Closes the motor end of a bench-top rail axis, stops the carriage, and brings leads and power in. 200 a year.

- Datum: rail's end face, centre line, bench; x into the rail.
- Rail: 80 wide, 40 high, with a channel open upward, y = ±20 above z = 20. M5 slot nuts in both sides at z = 10 and 30.
- Rubber bumper: 8 diameter, 5 high, stem 4.2 x 6. Its face must stand at x = 35.5, y = 13, z = 30.5. An overrun pushes it outward with 160 N.
- In the channel: a pulley 16 across at x = 23.5, y = 0, and screw heads down to z = 37.
- Four 2 mm leads pass round the rail's end to its +y side. Two of them drop in from above near y = 34.
- Supply socket: M8 thread, 13 mm nut, facing the rail's end, axis at y = 59, z = 10.5.

A stop, a lead way and a socket mount in one piece suit sintered PA12; 200 a year wouldn't carry a mould for this shape.

The cap is a 10 mm end wall with two ears 20 mm long, each held by two M5 screws. The 160 N pulls along the slots, so the screws must hold it by clamping alone: 40 N each on average, and up to about 110 N at the upper one beside the bumper.

A post 10 x 10.6 mm reaches 30.5 mm into the channel, which puts the bumper's face at 35.5 mm. It passes the pulley by 1.6 mm and the screw heads by 0.7 mm. The end wall is hollow, with 2.5 mm walls, but solid behind the post.

The hollow is the leads' way: in from the channel and through a notch in the top, out through a 5.5 mm groove in one ear. The socket sits in a 3 mm lug that stands out from that ear, so its nut is free all round. The hollow is open toward the rail, so loose powder comes out after printing.

The part in CadQuery (millimetres):

```python
"""End cap. The motor's end: home stop, way for the leads, and a lug that holds the supply socket and leaves its nut free all round."""

import cadquery as cq

LEAD_IN = 0.3
M5_CLEAR = 5.5
RAIL_L = 1200
RAIL_W = 80
RAIL_H = 40
CELL = 20
LOW_SLOT_Z, HIGH_SLOT_Z = CELL / 2, RAIL_H - CELL / 2
CAP_W, CAP_END, CAP_EAR, CAP_R, CAP_PLAY = 96, 10, 20, 2.5, 0.25
CAP_SCREW_X, CAP_SEAT, CAP_BORE = 10, 2.5, 9.2
CAP_WALL, CAP_GROOVE = 2.5, 5.5  # room and groove for the leads
CAP_NOTCH_Y, CAP_NOTCH = 34, (6.5, 8)
CAP_BOSS_YS, CAP_BOSS_Z = ((4, 28), (-22, 28)), 24.5  # solid behind the stop in the near and the far cap
INLET_X, INLET_T, INLET_W, INLET_WEB_H, JACK_Y, JACK_Z, JACK_HOLE = 22, 3, 19, 15, 59, 10.5, 8.4  # the supply socket's lug on the near cap
STOP_X = (128, 1116)
PLATE_W = 120
ANCHOR_X = (-PLATE_W / 2, 57)
NOSE_X = (-92.5, -58.5)
POST_Y = (9.6, 19.6)
POST_Z = (25.7, 36.3)
BUMPER_H = 5
BUMPER_STEM = (4.2, 6)
BUMPER_HOLE = 4
BUMPER_Y = 13
BUMPER_Z = 30.5
POST_L = (STOP_X[0] + NOSE_X[0] - BUMPER_H, RAIL_L - STOP_X[1] - ANCHOR_X[1] - BUMPER_H)


def block(xs, ys, zs):
    """A box between limits."""
    return cq.Workplane("XY", origin=(xs[0], ys[0], zs[0])).box(
        xs[1] - xs[0], ys[1] - ys[0], zs[1] - zs[0], centered=False
    )


def about(size, middle=0):
    return middle - size / 2, middle + size / 2


def facing(x, y, side):
    """A workplane whose normal points across the rail, to that side; its x runs up the rail's height."""
    return cq.Workplane(cq.Plane((x, y, 0), (0, 0, 1), (0, side, 0)))


def cap_body(end):
    """What both caps share: end 0 is the motor's, 1 the idler's. Origin under the rail's end face, on its centre line; +x points into the rail."""
    far = 1 - 2 * end  # sign of the rail's +y side; the other end's cap is turned round
    cap = (
        block((-CAP_END, CAP_EAR), about(CAP_W), (0, RAIL_H))
        .edges()
        .fillet(CAP_R)
        .cut(block((0, CAP_EAR), about(RAIL_W + 2 * CAP_PLAY), (0, RAIL_H)))
    )
    cap = (
        cap.edges("|Z")
        .edges(">X")
        .filter(lambda e: abs(e.Center().y) < RAIL_W / 2 + 1)
        .chamfer(2 * LEAD_IN)
    )
    post = block((0, POST_L[end]), sorted(far * y for y in POST_Y), POST_Z).edges("|X").chamfer(LEAD_IN)
    cap = (
        cap.cut(block((CAP_WALL - CAP_END, 0), about(CAP_W - 2 * CAP_WALL), (CAP_WALL, RAIL_H - CAP_WALL)))
        .union(block((CAP_WALL - CAP_END, 0), sorted(far * y for y in CAP_BOSS_YS[end]), (CAP_BOSS_Z, RAIL_H - CAP_WALL)))
        .union(post)
        .copyWorkplane(cq.Workplane("YZ", origin=(POST_L[end], 0, 0)))
        .pushPoints([(far * BUMPER_Y, BUMPER_Z)])
        .cskHole(BUMPER_HOLE, BUMPER_HOLE + 2 * LEAD_IN, 90, depth=BUMPER_STEM[1] + 1)
    )
    for side in (-1, 1):
        cap = (
            cap.copyWorkplane(facing(CAP_SCREW_X, side * CAP_W / 2, side))
            .pushPoints([(LOW_SLOT_Z, 0), (HIGH_SLOT_Z, 0)])
            .cboreHole(M5_CLEAR, CAP_BORE, (CAP_W - RAIL_W) / 2 - CAP_SEAT - CAP_PLAY, depth=CAP_END)
        )
    return cap


body, lug, zs = cap_body(0), (INLET_X, INLET_X + INLET_T), about(INLET_W, JACK_Z)
inlet = (
    block(lug, (CAP_W / 2 - CAP_WALL, JACK_Y + INLET_W / 2), zs)
    .edges("|X and >Y")
    .fillet(INLET_W / 3)
    .copyWorkplane(cq.Workplane("YZ", origin=(lug[1], 0, 0)))
    .pushPoints([(JACK_Y, JACK_Z)])
    .hole(JACK_HOLE)
)
cap = (
    body.union(block((CAP_EAR - CAP_R - 1, lug[1]), (RAIL_W / 2 + 1.5, CAP_W / 2), (zs[0], INLET_WEB_H)))
    .union(inlet)
    .cut(block((0, CAP_EAR), (RAIL_W / 2, CAP_W / 2 - CAP_WALL), about(CAP_GROOVE, RAIL_H / 2)))
    .cut(block((-CAP_NOTCH[0], 0), about(CAP_NOTCH[1], CAP_NOTCH_Y), (RAIL_H / 2, RAIL_H)))
)

result = cap
```
